The front rail of a table saw is a sawn aluminium profile that slides out past the table, where people knock against it. This piece closes its right end. Measured from the rail's lower edge on the table side, as distance forward and height in mm, the outline runs (0,0), (62,0), (67,5), (67,16), (62,21), (50,21), (48,19.5), (48,13), (30,13), (30,27), (28,29), (0,29). Its corners are rounded by 0.8 mm. The largest chamber in it is free for the last 30 mm: 18 mm wide and 25 mm high, starting 10 mm forward and 2 mm up. The piece must stay on when the rail is pushed by its end or knocked in a van, and must go on by hand without tools. Chamber sizes vary by a tenth or two from one extrusion batch to the next. We need 15,000 a year.

Staying on without tools, in a chamber whose size varies, points to a soft plug that is squeezed. The cap is moulded in TPU, which also takes knocks and covers the sawn edge.

The plug is 18.8 × 25.8 mm, 0.4 mm over the chamber on each side, so a batch that is 0.2 mm wide still grips. It goes in 12 mm. The first 8 mm are straight and hold; the last 4 mm taper at 12 degrees to about 0.45 mm under the chamber on each side, so that the plug finds its way in. It is hollow with walls of about 3 mm, since a solid block would be too stiff to press in by thumb.

The outer plate is 3 mm thick, like the plug's walls, and follows the rail's outline, so no sawn edge is left bare. Plate and plug draw apart in a simple two-part mould, with the plug in the core.

The model, in CadQuery:

```python
"""Front cap.

The rail ends at x = 0, and the plug points into it, toward -x. The rail's lower edge
on the table side lies at y = -320, z = 293; forward is -y and up is +z.
"""

import cadquery as cq

EDGE = 320
RAIL_Z0 = 293
RAIL_Z1 = 322
RAIL_WALL = 2
SCALE_EDGE = -350
GROOVE_F = -368
GROOVE_Z = 306
BEAD_Y = -387

FRONT_RAIL = [(-EDGE, RAIL_Z1), (-348, RAIL_Z1), (SCALE_EDGE, 320), (SCALE_EDGE, GROOVE_Z), (GROOVE_F, GROOVE_Z), (GROOVE_F, 312.5),
              (-370, 314), (-382, 314), (BEAD_Y, 309), (BEAD_Y, 298), (-382, RAIL_Z0), (-EDGE, RAIL_Z0)]
plug = (SCALE_EDGE + RAIL_WALL, -EDGE - 10, RAIL_Z0 + RAIL_WALL, RAIL_Z1 - RAIL_WALL)


def rect(x, u0, u1, v0, v1, r, grow):
    """A rounded rectangle on the YZ plane at x."""
    sketch = cq.Sketch().rect(u1 - u0 + 2 * grow, v1 - v0 + 2 * grow).vertices().fillet(r).reset()
    return cq.Workplane("YZ", origin=(x, (u0 + u1) / 2, (v0 + v1) / 2)).placeSketch(sketch)


cap = cq.Workplane("YZ").polyline(FRONT_RAIL).close().extrude(3).edges("|X").fillet(0.8)

result = (
    cap
    .union(rect(0, *plug, 1.5, 0.4).extrude(-8))
    .union(rect(-8, *plug, 1.5, 0.4).extrude(-4, taper=12))
    .cut(rect(-12, *plug, 0.5, -2.6).extrude(12, taper=1))
)
```
